- Fixed plate that connects the cylinders of a turning pump barrel to suction and delivery in turn; 400 a year.
- View: from the barrel. Angles run anticlockwise from the right; the barrel turns clockwise at up to 2,000 rpm.
- Barrel: hardened iron face with a sealing ring from 78 to 106 mm diameter. It has nine ports, 9 mm wide and 21 mm long, on a 92 mm circle.
- Port block, 8 mm behind the barrel: ground face. On the same circle it has a 13 mm suction kidney from 25 to 155° and 9 mm delivery slots at 205 to 227°, 259 to 281° and 313 to 335°, measured on their centrelines.
- Location: a 62 mm bearing cup stands 3 mm out of the block, and a 5 mm pin stands 4 mm out at 0°, 46 mm from the axis.
- Delivery is at 280 bar; a spring adds 795 N to the barrel's push.
- Room: 126 mm diameter.

The barrel's sealing ring slides over this plate at up to 0.053 m x 209 rad/s = 11 m/s, under load. Aluminium bronze can run against hardened iron. The plate is turned from bar, slotted on the mill and lapped on both faces.

The bridges between suction and delivery are 31 mm wide and a barrel port is 21 mm long, so a port never joins the two. A closed cylinder would then meet the next kidney at the wrong pressure. A notch 2.4 mm wide and 1.3 mm deep therefore runs out ahead of each kidney. Its tip lies 20.8 mm from the kidney before, so it starts to open just as that one shuts.

Delivery has three slots, with 5.8 mm bridges that tie the inner ring to the outer.

The back touches the block only between 80 and 107 mm diameter. That is 3,965 mm², against 4,046 mm² under the barrel's ring, so oil behind the plate doesn't lift it.

The part in FreeCAD (millimetres):

```python
"""Valve plate."""

import math

import FreeCAD as App
import Part
from FreeCAD import Vector

PITCH_R = 46
KIDNEY_W = 9
BRIDGE_ARC = 50
SLOT_ARC = 31
SLOT_STEP = 49.5
PLATE_D = 118
PLATE_BORE = 62.1
PLATE_T = 8
PLATE_PIN_HOLE = (5.2, 4.5)
PLATE_LAND, PLATE_RELIEF = (80, 107), 0.5  # oil behind this narrow land can't lift the plate; the inner relief drains to suction
NOTCH_W, NOTCH_DEPTH, NOTCH_ARC = 2.4, 1.3, 17  # a notch opens as the kidney before it shuts
SUCTION_ARC, DELIVERY_ARC = [(start + BRIDGE_ARC / 2, start + 180 - BRIDGE_ARC / 2) for start in (0, 180)]
DELIVERY_SLOTS = [(DELIVERY_ARC[0] + SLOT_STEP * k, DELIVERY_ARC[0] + SLOT_STEP * k + SLOT_ARC) for k in range(3)]
NOTCHES = [(end, end + NOTCH_ARC) for _, end in (SUCTION_ARC, DELIVERY_ARC)]


def kidney(start, end, width, z, height):
    """A slot along the pistons' circle, as a solid that stands on z."""

    def at(r, angle, along=0):
        a = math.radians(angle)
        return Vector(r * math.cos(a) - along * math.sin(a), r * math.sin(a) + along * math.cos(a), z)

    inner, outer, middle = PITCH_R - width / 2, PITCH_R + width / 2, (start + end) / 2
    arcs = [
        Part.Arc(at(outer, start), at(outer, middle), at(outer, end)),
        Part.Arc(at(outer, end), at(PITCH_R, end, width / 2), at(inner, end)),
        Part.Arc(at(inner, end), at(inner, middle), at(inner, start)),
        Part.Arc(at(inner, start), at(PITCH_R, start, -width / 2), at(outer, start)),
    ]
    return Part.Face(Part.Wire([arc.toShape() for arc in arcs])).extrude(Vector(0, 0, height))


# (diameter, z) corners of the section
PLATE = [
    (PLATE_BORE, PLATE_T),
    (PLATE_D, PLATE_T),
    (PLATE_D, PLATE_RELIEF),
    (PLATE_LAND[1], PLATE_RELIEF),
    (PLATE_LAND[1], 0),
    (PLATE_LAND[0], 0),
    (PLATE_LAND[0], PLATE_RELIEF),
    (PLATE_BORE, PLATE_RELIEF),
]

section = Part.Face(Part.makePolygon([Vector(d / 2, 0, z) for d, z in PLATE + PLATE[:1]]))
plate = section.revolve(Vector(0, 0, 0), Vector(0, 0, 1), 360)

for arc in (SUCTION_ARC, *DELIVERY_SLOTS):
    plate = plate.cut(kidney(*arc, KIDNEY_W, 0, PLATE_T))

for arc in NOTCHES:  # notches soften the change of pressure where a port arrives
    plate = plate.cut(kidney(*arc, NOTCH_W, PLATE_T - NOTCH_DEPTH, NOTCH_DEPTH))

pin_d, pin_depth = PLATE_PIN_HOLE
plate = plate.cut(Part.makeCylinder(pin_d / 2, pin_depth, Vector(PITCH_R, 0, 0)))

result = plate.removeSplitter()
Part.show(result)
```
